A fitter reaches two set screws inside a motor's sensor housing through round windows. Each window needs a closure.

- Window: 12 across, in a flat pad that lies 39 from the housing's axis. The wall behind the pad is 2.7 to 3.6 thick, as its inside is round and tapered.
- The housing round the pad is 82 across; at most 0.5 may stand out past it.
- The pad is 25 wide.
- Inside, a coupling 30 across turns on the housing's axis.
- IP65 in coolant and oil mist, housing up to about 80 °C.
- It goes in and out by hand, with no loose screws to drop into the machine.
- Needed: 6,000 a year.

No screws and a tight seal point to a push-in rubber plug. Nitrile stands oil and this temperature, and moulding gives the shape in one shot.

- The shank is 12.6 across in the 12 window, so it is squeezed by 0.3 a side. It is hollow, with a wall just under 2, and gives way when pushed.
- A bead 13.4 across begins 3.75 below the pad, just past the thickest part of the wall. It springs out there and holds the plug. Below it the end tapers, to find the hole.
- The head is 16 across and covers the edge by 2 all round. At 1.8 high its middle ends 40.8 from the axis, just inside the housing's 41. Its rim is rounded and stands out by less than 0.4 at the sides.
- The plug ends 33 from the axis, well clear of the coupling.

CAD program (build123d, mm):

```python
"""Window plug. z = 0 lies on the pad; the hollow shank is squeezed in its window, and the bead springs out behind the wall."""

from build123d import *

PAD_Y = 39
PLUG_D, PLUG_H = 16, 1.8
WINDOW_D = 12
PLUG_GRIP = 0.3
FRONT_ROOM_D = 73.5


def half_section(points, rounds=None):
    """The (r, z) outline of a round feature, to be revolved; rounds: {corner: radius}."""
    with BuildSketch(Plane.XZ) as section:
        with BuildLine():
            Polyline(*points, close=True)
        make_face()
        for corner, radius in (rounds or {}).items():
            fillet(section.vertices().sort_by_distance((*points[corner], 0))[0], radius)
    return section.sketch


r, wall = WINDOW_D / 2 + PLUG_GRIP, PAD_Y - FRONT_ROOM_D / 2 + 1.5
with BuildPart() as plug:
    revolve(half_section([(0, PLUG_H), (PLUG_D / 2, PLUG_H), (PLUG_D / 2, 0), (r, 0), (r, -wall), (r + 0.4, -wall - 0.4), (r - 0.5, -wall - 2), (r - 1.8, -wall - 2), (r - 2, 0), (0, 0)], {1: 1.3}), Axis.Z)

result = plug.part
```
